This plate closes the arm joint of a six-motor drone frame from above and carries its electronics. Datum: frame centre, front toward -y.

- Below: six arms at 60° steps from +x, starting at radius 76. Each has three M3 screws from below, at radius 83 on its centreline and at 105.5, 7.5 to either side. A 2.5 mm bottom plate under the arms takes the heads of these screws and shares the arms' bending load.
- On top: M3 posts, 5 across, at (±19.5, -82), (±65, ±31), (±27.5, 77.5).
- Board screws, M3 from below: x ±15.25 and ±45.75, y ±15.25.
- Two upright 2.5 mm camera plates at (±11, -84), with tabs 12 long in y and 2.4 deep.
- Small boards on 20 mm (M2) or 30.5 mm (M3) squares at (0, -50) and (0, 58.5), with wires through the rear one.

Boards block any spanner on top. Each motor lifts 30 N at radius 275; a knock is 150 N at 304. Keep it light. We need 800 a year.

Two things shape this plate: six arm joints, and a top face that no spanner can reach. I rout it from 2.5 mm carbon-epoxy sheet, which is light and stiff and needs no tooling at 800 a year. That thickness also swallows the 2.4 mm camera tabs.

All 26 arm and board screws get 4.2 mm holes for press nuts, deburred by only 0.1 mm so that the flanges seat. The posts get 3.2 mm clearance holes.

The outline is a star. Its lobes are 27 mm wide and end at 116 mm, 10.5 mm beyond the outer arm screws. Scallops between them cut in to 84.5 mm. The front one stops at 99.5 mm, because the camera slots reach y = -90 and would otherwise break out.

Those slots are 0.05 mm over the tab, for a push fit, with relieved corners and a small lead-in. Tapered diagonal slots serve both small-board patterns, and an 18 mm hole passes the wires.

CAD program (build123d, mm):

```python
"""Middle plate."""

import math
from build123d import *

PLATE_T = 2.5  # this plate and the camera plates
EDGE = 0.3  # chamfer round the plates, and lead-in of holes
SEAT_EDGE = 0.1  # fastener holes are only deburred, which leaves heads, nuts and posts their seat
SCREW_HOLE = 3.2
NUT_HOLE = 4.2
ARMS = 6
CLAMP_OUTER_X, CLAMP_SPREAD, CLAMP_INNER_X = 105.5, 15, 83
LOBE_X, LOBE_W, LOBE_R = 116, 27, 1.5
SCALLOP_REACH = 84.5  # from the middle to the bottom of a scallop
MIDDLE_FRONT = 99.5
BOARD_PITCH, SMALL_BOARD_PITCH = 30.5, 20  # the 30.5 x 30.5 (M3) and 20 x 20 (M2) board standards
BOARD_COLUMNS = 4  # two speed controllers side by side, the flight controller on the inner four screws
FRONT_MOUNT_Y, REAR_MOUNT_Y = -50, 58.5  # places for receiver and video transmitter
MOUNT_WIDE, MOUNT_NARROW = 4, 2.2  # ends of the slots that serve both board standards
WIRE_HOLE = 18  # in the middle plate
FRONT_POST, SIDE_POST, REAR_POST = (19.5, -82), (65, 31), (27.5, 77.5)
CAMERA_GAP = 19.5  # for a 19 mm micro camera
CAMERA_TAB_Y = -84
LOWER_TAB_L = 12
SLOT_PLAY, SLOT_LEAD = 0.05, 0.2  # a push fit, cut to the measured sheet: it keeps the camera plate upright during assembly
RELIEF_D = 2.2  # takes the cutter's radius out of the corners of tabs and their slots


def turned(x, y, angle):
    a = math.radians(angle)
    return x * math.cos(a) - y * math.sin(a), x * math.sin(a) + y * math.cos(a)


def both_sides(x, y):
    return [(x, y), (-x, y)]


def four_corners(x, y):
    return [(x, y), (-x, y), (-x, -y), (x, -y)]


ARM_ANGLES = [k * 360 / ARMS for k in range(ARMS)]
ROOT_HOLES = [(CLAMP_INNER_X, 0), (CLAMP_OUTER_X, -CLAMP_SPREAD / 2), (CLAMP_OUTER_X, CLAMP_SPREAD / 2)]
CLAMP_HOLES = [turned(x, y, a) for a in ARM_ANGLES for x, y in ROOT_HOLES]
BOARD_HOLES = [((k - (BOARD_COLUMNS - 1) / 2) * BOARD_PITCH, way * BOARD_PITCH / 2) for way in (-1, 1) for k in range(BOARD_COLUMNS)]
POSTS = both_sides(*FRONT_POST) + four_corners(*SIDE_POST) + both_sides(*REAR_POST)
MOUNTS = [(0, FRONT_MOUNT_Y), (0, REAR_MOUNT_Y)]
CAMERA_TABS = both_sides((CAMERA_GAP + PLATE_T) / 2, CAMERA_TAB_Y)


def face_edges(part):
    """All edges of a plate's two faces."""
    faces = part.faces().sort_by(Axis.Z)
    return faces[0].edges() + faces[-1].edges()


def mouths(face, points):
    """The edges of a face's openings that lie at these points."""
    return [edge for point in points for edge in face.inner_wires().sort_by_distance(point)[0].edges()]


def drill(points, diameter, thickness, edge=EDGE):
    """Through holes in the piece that is being built, chamfered at both mouths."""
    for face in (Plane.XY.offset(thickness), Plane.XY.reverse()):
        with Locations(*[Location(Plane((x, y, face.origin.Z), z_dir=face.z_dir)) for x, y in points]):
            CounterSinkHole(diameter / 2, diameter / 2 + edge, thickness, 90)


def star_outline(front_reach):
    """Six square-ended lobes, joined by scallops."""
    with BuildSketch() as star:
        with BuildLine():
            for angle in ARM_ANGLES:
                between = angle + 180 / ARMS
                reach = front_reach if between == 270 else SCALLOP_REACH
                lobe = Line(turned(LOBE_X, -LOBE_W / 2, angle), turned(LOBE_X, LOBE_W / 2, angle))
                ThreePointArc(lobe @ 1, turned(reach, 0, between), turned(LOBE_X, -LOBE_W / 2, angle + 360 / ARMS))
        make_face()
        fillet(star.vertices(), LOBE_R)
    return star.sketch


def mount_slots():
    """Two crosses of tapered slots, each from the 20 mm to the 30.5 mm board pattern."""
    inner, outer = SMALL_BOARD_PITCH / math.sqrt(2), BOARD_PITCH / math.sqrt(2)
    taper = math.degrees(math.asin((MOUNT_WIDE - MOUNT_NARROW) / 2 / (outer - inner)))
    with BuildSketch() as slot:
        with BuildLine():
            narrow = CenterArc((inner, 0), MOUNT_NARROW / 2, 90 + taper, 180 - 2 * taper)
            wide = CenterArc((outer, 0), MOUNT_WIDE / 2, -90 - taper, 180 + 2 * taper)
            Line(narrow @ 1, wide @ 0)
            Line(wide @ 1, narrow @ 0)
        make_face()
    with BuildSketch() as crosses:
        with Locations(*MOUNTS), PolarLocations(0, 4, 45):
            add(slot.sketch)
    return crosses.sketch


def tab_slots():
    """The two slots for the camera plates' lower tabs, relieved at their corners."""
    width, length = PLATE_T + SLOT_PLAY, LOWER_TAB_L + SLOT_PLAY
    with BuildSketch() as slots:
        with Locations(*CAMERA_TABS):
            Rectangle(width, length - RELIEF_D)
            with GridLocations(0, length - RELIEF_D, 1, 2):
                SlotCenterToCenter(width, RELIEF_D)
    return slots.sketch


with BuildPart() as plate:
    extrude(star_outline(MIDDLE_FRONT), PLATE_T)
    chamfer(face_edges(plate), EDGE)
    extrude(mount_slots(), PLATE_T, mode=Mode.SUBTRACT)
    extrude(tab_slots(), PLATE_T, mode=Mode.SUBTRACT)
    chamfer(mouths(plate.faces().sort_by(Axis.Z)[-1], CAMERA_TABS), SLOT_LEAD)
    drill([(0, REAR_MOUNT_Y)], WIRE_HOLE, PLATE_T)
    drill(CLAMP_HOLES + BOARD_HOLES, NUT_HOLE, PLATE_T, SEAT_EDGE)
    drill(POSTS, SCREW_HOLE, PLATE_T, SEAT_EDGE)

result = plate.part
```
